- Connects one terminal of a piezo stack to a fine wire; each stack has one strip above and one below, so 600 a year.
- The stack is 13 mm long (x, from its centre). Its terminals run along two faces, each 2 mm wide.
- On the upper face, a terminal tab covers x -6.4 to -2.8.
- The 0.2 mm wire is soldered on at x -0.9 above and x 1.6 below.
- The steel frame round the stack stands 0.2 mm proud of each face, and other parts pass close over it.
- Current: 0.1 A rms, at up to 150 V.
- The stack stretches by 0.1% up to 800 times a second, and the strip must hinder it little.

The strip is soldered along the terminal, so it stretches with the ceramic and pulls back on it. That argues for thin, narrow foil. Copper 0.1 mm thick and 1 mm wide pulls with 0.1 mm² x 110,000 MPa x 0.001 = 11 N, which is small beside the hundreds of newtons that such a stack can push. It also lies 0.1 mm below the edge of the steel frame.

At 7.6 mm long, and centred at x 2.2, it runs from x -1.6 to 6. This covers both wire positions, so one shape serves above and below, and it stops 1.2 mm short of the tab.

A flat outline needs no tool: it is laser-cut from foil and soldered on bare. Once the wire is on too, the strip and its joints are varnished, as they carry up to 150 V.

The part in CadQuery (millimetres):

```python
"""Electrode strip, drawn about its own middle, which lies at x 2.2 from the stack's centre."""

import cadquery as cq

STRIP_L = 7.6
STRIP_W = 1
STRIP_T = 0.1

strip = cq.Workplane("XY").box(STRIP_L, STRIP_W, STRIP_T, centered=(True, True, False))

result = strip
```
